The tool plate of a robot crash protector carries a 25 kg tool on an ISO 9409-1-125-6-M10 pattern. Heights count from the tool face.

- Stem flange: meets the plate at +18.5 mm. Four M8 × 16 screws on a 36 mm circle, from 0°, fix it from the tool side and need 11.7 mm of thread. Two 10 mm dowels, on the same circle at 45° and 225°, stand 8 mm into the plate. A 16.8 mm boss and a 16 mm screw head reach down 7.5 mm in the middle.
- Fixed ring: 104 mm nose at +26.5 mm. The plate must land there first, after 8 mm of push.
- Housing: underside at +30 mm at the 160 mm rim. The plate tilts up to 7°.
- Six M8 mounting screws, heads 13 mm, on a 146 mm circle above must be reached past the plate, which can be turned by hand. At home one lies at 105°.
- The housing's reset mark is at 255°.

Light; 400 a year.

Low weight on the tool side points to aluminium, here 7075-T6 for its threads. The plate is turned, then drilled, milled and anodised.

It is 15 mm thick, so the M10 threads run right through. A 106 mm hub rises to 18.5 mm and lands on the ring's nose after exactly 8 mm, while the rim keeps 15 mm from the housing for tilting.

The tool face has the standard 80 mm recess, 6 mm deep. In it, counterbores 8.2 mm deep sink the M8 heads and leave 4.3 mm under them.

One dowel hole locates the plate. The other opens into a radial slot, 10.03 mm wide, so the second dowel only clocks it. A single 16 mm notch passes the 13 mm heads, as the plate turns to each screw. A tick at 255° shows home. There is also a central M8 thread.

The model, in CadQuery:

```python
"""Tool plate."""

from math import sqrt
import cadquery as cq

OUTER_D = 160
EDGE = 0.3
CHAMFER = 0.5
LEAD_IN = 1
CLEARANCE = {3: 3.4, 6: 6.6, 8: 9, 10: 11}
SLOT_L, SLOT_PLAY = 1, 0.03  # a dowel that only clocks a piece enters a radial slot, this much longer than wide
PLATE_T = 15
PLATE_BEVEL = 2
RECESS_D = 80  # H7
RECESS_DEPTH = 6
RECESS_BLEND = 0.8
TOOL_CIRCLE_D = 125
TOOL_THREAD = 10
TOOL_THREADS = 6
TOOL_THREAD_ANGLE = 15
THREAD_MOUTH = 0.7
TOOL_DOWEL_D = 10  # H7
DOWEL_ANGLE = 45
CENTRE_THREAD = 8
NOTCH_W = 16  # passes the key for the mounting screws
NOTCH_ANGLE = 105
HUB_D = 106  # lands on the fixed ring at the end of a push or a tilt
HUB_Z = 18.5
HEAD_ROOM_D, HEAD_ROOM_DEPTH = 17, 7.8  # for the stem's screw
PLATE_SLOT_DEPTH = 8.3  # from the hub: one stem dowel locates the plate, and the other clocks it
STEM_CIRCLE_D = 36
PLATE_SCREW = 8
PLATE_SCREWS = 4
PLATE_COUNTERBORE_D = 15
PLATE_SCREW_Z = RECESS_DEPTH + 8.2
TICK_R, TICK_L, TICK_W = 73, 8, 2  # meets the housing's reset mark when latched
MOUNT_CIRCLE_D = 146
MARK_ANGLE = 255
MARK_DEPTH = 0.3
STEM_DOWEL_D = 10


def turned(body, angle):
    return body.rotate((0, 0, 0), (0, 0, 1), angle)


def hole_cutters(half_section, circle, count, first=0):
    """Round cutters with the given (r, z) outline, spaced on a circle about the axis."""
    cutter = cq.Workplane("XZ").polyline(half_section).close().revolve().val()
    return (
        cq.Workplane("XY")
        .polarArray(circle / 2, first, 360, count)
        .eachpoint(lambda place: cutter.moved(place))
    )


def dowel_slot(diameter, depth):
    """A slot along X, up from its chamfered mouth at z = 0: its flanks guide the dowel, and its ends leave it free."""
    width = diameter + SLOT_PLAY
    mouth = width + 2 * EDGE
    return (
        cq.Workplane("XY")
        .slot2D(SLOT_L + width, width)
        .extrude(depth)
        .union(cq.Workplane("XY").slot2D(SLOT_L + mouth, mouth).extrude(EDGE, taper=45))
    )


def rim_slot(width):
    """A round-ended slot from the mounting circle out through the rim, with chamfered corners there."""
    centre, side = MOUNT_CIRCLE_D / 2, width / 2
    corner, out = sqrt((OUTER_D / 2) ** 2 - side**2) - CHAMFER, 2 * LEAD_IN
    return (
        cq.Workplane("XY")
        .moveTo(centre, side)
        .lineTo(corner, side)
        .lineTo(corner + out, side + out)
        .lineTo(corner + out, -side - out)
        .lineTo(corner, -side)
        .lineTo(centre, -side)
        .threePointArc((centre - side, 0), (centre, side))
        .close()
        .extrude(PLATE_T)
    )


def slot_mouth(width):
    """What chamfers the mouth of a rim slot at z = 0."""
    return (
        cq.Workplane("XY", origin=(MOUNT_CIRCLE_D / 2 + width, 0, -CHAMFER))
        .slot2D(3 * width + 4 * CHAMFER, width + 4 * CHAMFER)
        .extrude(3 * CHAMFER, taper=45)
    )


recess = (
    cq.Workplane("XY")
    .circle(RECESS_D / 2)
    .extrude(RECESS_DEPTH)
    .faces(">Z")
    .edges()
    .fillet(RECESS_BLEND)
)

plate = (
    cq.Workplane("XY")
    .circle(OUTER_D / 2)
    .extrude(PLATE_T)
    .faces("<Z")
    .edges()
    .chamfer(EDGE)
    .faces(">Z")
    .edges()
    .chamfer(PLATE_BEVEL)
    .faces(">Z")
    .workplane()
    .circle(HUB_D / 2)
    .extrude(HUB_Z - PLATE_T)
    .faces(">Z")
    .edges()
    .chamfer(CHAMFER)
    .faces(">Z")
    .workplane()
    .hole(HEAD_ROOM_D, HEAD_ROOM_DEPTH)
    .cut(recess)
    .faces("<Z")
    .edges(cq.selectors.RadiusNthSelector(0))
    .chamfer(CHAMFER)
)

# threads and dowel holes for the tool, the stem's dowel holes, and the central thread
for diameter, mouth, circle, count, first, low, high in (
    (TOOL_THREAD, THREAD_MOUTH, TOOL_CIRCLE_D, TOOL_THREADS, TOOL_THREAD_ANGLE, 0, PLATE_T),
    (TOOL_DOWEL_D, EDGE, TOOL_CIRCLE_D, 2, DOWEL_ANGLE, 0, PLATE_T),
    (STEM_DOWEL_D, EDGE, STEM_CIRCLE_D, 2, DOWEL_ANGLE, RECESS_DEPTH, HUB_Z),
    (CENTRE_THREAD, EDGE, 0, 1, 0, RECESS_DEPTH, HUB_Z - HEAD_ROOM_DEPTH),
):
    r = diameter / 2
    outline = [
        (0, low),
        (r + mouth, low),
        (r, low + mouth),
        (r, high - mouth),
        (r + mouth, high),
        (0, high),
    ]
    plate = plate.cut(hole_cutters(outline, circle, count, first))

# slot for the stem's second dowel
stem_slot = (
    dowel_slot(STEM_DOWEL_D, PLATE_SLOT_DEPTH)
    .rotate((0, 0, 0), (1, 0, 0), 180)
    .translate((STEM_CIRCLE_D / 2, 0, HUB_Z))
)
plate = plate.cut(turned(stem_slot, DOWEL_ANGLE + 180))

# screws of the stem's flange
screw_outline = [
    (0, RECESS_DEPTH),
    (PLATE_COUNTERBORE_D / 2 + EDGE, RECESS_DEPTH),
    (PLATE_COUNTERBORE_D / 2, RECESS_DEPTH + EDGE),
    (PLATE_COUNTERBORE_D / 2, PLATE_SCREW_Z),
    (CLEARANCE[PLATE_SCREW] / 2, PLATE_SCREW_Z),
    (CLEARANCE[PLATE_SCREW] / 2, HUB_Z + 1),
    (0, HUB_Z + 1),
]
plate = plate.cut(hole_cutters(screw_outline, STEM_CIRCLE_D, PLATE_SCREWS))

plate = plate.cut(turned(rim_slot(NOTCH_W), NOTCH_ANGLE))
plate = plate.cut(turned(slot_mouth(NOTCH_W), NOTCH_ANGLE))

tick = (
    cq.Workplane("XY", origin=(TICK_R, 0, PLATE_T))
    .slot2D(TICK_L, TICK_W)
    .extrude(-MARK_DEPTH)
)
plate = plate.cut(turned(tick, MARK_ANGLE))

result = plate
```
